In a coaxial signal feedthrough for a vacuum coating chamber, this part holds the live centre line off earth at 500 V DC and forms part of the wall between air outside it and vacuum inside, leaking under 1e-9 mbar l/s of helium through a 450 °C bake and at -200 °C. Measured up from the ledge it stands on, an earthed Kovar sleeve has a 4.6 mm opening through that ledge, a 6.0 mm bore up to 2 mm, then a flat step out to a 7.7 mm bore that ends at 6.5 mm; a live Kovar cap comes down over the top, its 6.0 mm bore running from 12 mm to its floor at 14 mm, and carries a 1.5 mm conductor down the axis and out through the opening. Air pressure of 1 bar presses the cap towards the sleeve, and the shop needs 300 a year without dedicated dies.

The part must insulate, seal and survive 450 °C, which rules out polymers. Alumina does all three, and its expansion is close enough to Kovar's for brazing. Air adds only π/4 × 6² × 0.1 = 2.8 N.

With no budget for a shaped die, a plain blank is pressed isostatically, cut green, fired and ground. Every outside step is open to a wheel.

The length is 14 mm, ledge to cap floor. Both ends are ground to 5.9 mm, leaving 0.05 a side for filler, with 0.2 chamfers to enter the bores. Each land is 2.55 long: 2 mm of lap, a 0.5 filler wire and 0.05 spare. Only these lands are metallised.

Between them a bare 7.1 mm collar keeps the metal bands apart and clears the sleeve by 0.3 a side. Its upper shoulder, 0.6 wide, carries the cap's filler wire. Equal lands let the fitter insert it either way up.

The 1.7 mm bore clears the conductor by 0.1 a side, so the conductor can lengthen freely from the cap.

The model, in build123d:

```python
"""Seal insulator. The sleeve's ledge, on which it stands, is at z = 14; the cap's floor is at z = 28."""

from build123d import *

EDGE = 0.2
SEAL_SEAT_D = 6
BRAZE_PLAY = 0.05
SEAL_LAP = 2
SEAL_WIRE = 0.5
CERAMIC_D, CERAMIC_BORE_D, CERAMIC_FROM, CERAMIC_TO = SEAL_SEAT_D - 2 * BRAZE_PLAY, 1.7, 14, 28
COLLAR_D, BAND_L = 7.1, SEAL_LAP + SEAL_WIRE + BRAZE_PLAY  # a bare collar between two metallised bands


def half_section(z, *steps):
    """Half of a stepped round that starts at z; a step is (diameter, the z where it ends)."""
    points = [(0, z)]
    for d, end in steps:
        points += [(d / 2, points[-1][1]), (d / 2, end)]
    return Polygon(*points, (0, points[-1][1]), align=None)


stock = 0

with BuildPart() as p:
    with BuildSketch(Plane.XZ):
        half_section(CERAMIC_FROM - stock, (CERAMIC_D + 2 * stock, CERAMIC_FROM + BAND_L - stock),
                     (COLLAR_D + 2 * stock, CERAMIC_TO - BAND_L + stock), (CERAMIC_D + 2 * stock, CERAMIC_TO + stock))
    revolve()
    chamfer(p.edges().group_by(Axis.Z)[0] + p.edges().group_by(Axis.Z)[-1], EDGE + 2 * stock)
    Hole(CERAMIC_BORE_D / 2, CERAMIC_TO + stock)

result = p.part
```
